- Purpose: keeps hands off a hot, fanless servo motor at the open front of a hoist, yet lets its heat out.
- Datum: the drive plate over the motor, 228 mm wide and 12 mm thick, its corners rounded to 8 mm. Its front edge is free to fix to.
- A deck lies 100 mm below the plate's underside.
- The motor is 180 mm square, and its front is 35 mm behind the plate's front edge. It passes through the deck and stands out 125 mm below it.
- Two round spacers, 25 mm across, stand 18 mm behind that edge and 75 mm each side of the middle.
- Seen from the front, a post of the frame stands 45 mm before that edge and laps the plate's right-hand end by 19 mm.
- The guard must come off from the front.
- Quantity: 20 a year. Dry and dusty.

Above the deck three walls are enough, because the plate closes the top and the deck the bottom. One piece of 2 mm DC01, folded into a U, needs no tool at 20 a year.

It is 106 mm high: it starts level with the plate's top and stops 6 mm over the deck, so air enters underneath. The side walls stand 0.5 mm off the plate's ends and reach 90 mm back. The front lies against the plate's edge, which leaves 5.5 mm to the spacers.

Six slots in front and three in each side give about 4,600 mm² for warm air. They are 6 mm wide, too narrow for a finger to reach the motor 35 mm behind. Three 5.5 mm holes along the top take screws into the plate's edge, all from the front.

The right wall (at -x in the program) starts 14 mm lower than the rest, 2 mm under the plate. At full height it would keep the guard from coming off: the guard meets the post after 43 mm, with that wall still 45 mm along the plate's end. The wall keeps its 90 mm of depth, which stop fingers from reaching round it to the motor, and its three slots. With the hook raised, which lifts the rope's carriage out of the way, the guard comes 40 mm forward, 23 mm to the left, where the wall passes under the plate and stays 1.5 mm clear of both motor and post, and out.

It doesn't cover the motor's lower 125 mm, under the deck, which a hand can touch from the front. The deck's designer is asked for a slotted guard there, screwed to the deck, 125 mm high and 233 mm wide, and closed below to within 6 mm of the motor. It has to clear the slack-rope arm on the motor's left. The hoist isn't used until that guard is on.

The part in FreeCAD (millimetres):

```python
"""Shroud. Its front lies on z = 0, its top edge on y = 0."""

import math

import FreeCAD as App
import Part
from FreeCAD import Vector

CLEAR = {3: 3.4, 4: 4.5, 5: 5.5, 6: 6.6, 8: 9, 10: 11, 12: 13.5, 16: 17.5}
PLATE_H = 430
PLATE_T = 12
PLATE_W = 228
SHROUD_T, SHROUD_SIDE, SHROUD_SLOT, SHROUD_SLOT_L, SHROUD_SLOT_PITCH, SHROUD_SCREW_X = 2, 90, 6, 90, 25, 50
LOW_DECK_H = 322
LOW_DECK_T = 8
LOW_TOP = LOW_DECK_H + LOW_DECK_T


def bore(d, z0, z1, *spots):
    return [Part.makeCylinder(d / 2, z1 - z0, Vector(x, y, z0)) for x, y in spots]


def slab(x0, x1, y0, y1, z0, z1):
    return Part.makeBox(x1 - x0, y1 - y0, z1 - z0, Vector(x0, y0, z0))


def flange(start, end, height, t, r):
    """Folds a flange square to the sheet. The bend begins at the edge from start to end, with the sheet on its left."""
    a, b = Vector(*start), Vector(*end)
    along = (b - a).normalize()
    out, up = Vector(along.y, -along.x, 0), Vector(0, 0, 1)

    def at(u, z):
        return a + out * u + up * z

    def mid(radius):
        k = radius * math.sqrt(0.5)
        return at(k, t + r - k)

    profile = Part.Wire([
        Part.Arc(at(0, 0), mid(t + r), at(t + r, t + r)).toShape(),
        Part.LineSegment(at(t + r, t + r), at(t + r, height)).toShape(),
        Part.LineSegment(at(t + r, height), at(r, height)).toShape(),
        Part.LineSegment(at(r, height), at(r, t + r)).toShape(),
        Part.Arc(at(r, t + r), mid(r), at(0, t)).toShape(),
        Part.LineSegment(at(0, t), at(0, 0)).toShape(),
    ])
    return Part.Face(profile).extrude(b - a)


def slot(centre, along, across, length, width, depth):
    """Slot with round ends, length overall, extruded by the vector depth."""
    a = centre - along * ((length - width) / 2)
    b = centre + along * ((length - width) / 2)
    side, tip = across * (width / 2), along * (width / 2)
    profile = Part.Wire([
        Part.LineSegment(a - side, b - side).toShape(),
        Part.Arc(b - side, b + tip, b + side).toShape(),
        Part.LineSegment(b + side, a + side).toShape(),
        Part.Arc(a + side, a - tip, a - side).toShape(),
    ])
    return Part.Face(profile).extrude(depth)


t = r = SHROUD_T
x, tall = PLATE_W / 2 + 0.5 - r, PLATE_H + PLATE_T - LOW_TOP - 6
rows = [-PLATE_T - SHROUD_SLOT_PITCH * k for k in (1, 2, 3)]
X, Y, Z = Vector(1, 0, 0), Vector(0, 1, 0), Vector(0, 0, 1)

shroud = slab(-x, x, -tall, 0, 0, t).multiFuse([
    flange((x, -tall), (x, 0), SHROUD_SIDE, t, r),
    flange((-x, -PLATE_T - 2), (-x, -tall), SHROUD_SIDE, t, r),  # passes under the plate, so the guard comes off past the post
]).removeSplitter()

cuts = [slot(Vector(hand * PLATE_W / 4.5, y, 0), X, Y, SHROUD_SLOT_L, SHROUD_SLOT, Z * t)
        for hand in (-1, 1) for y in rows]
cuts += [slot(Vector(-PLATE_W, y, SHROUD_SIDE / 2), Z, Y, SHROUD_SIDE - 2 * SHROUD_SLOT_PITCH, SHROUD_SLOT, X * (2 * PLATE_W))
         for y in rows]
cuts += bore(CLEAR[5], 0, t, *[(sx, -PLATE_T / 2) for sx in (-SHROUD_SCREW_X, 0, SHROUD_SCREW_X)])

result = shroud.cut(cuts).removeSplitter()
Part.show(result)
```
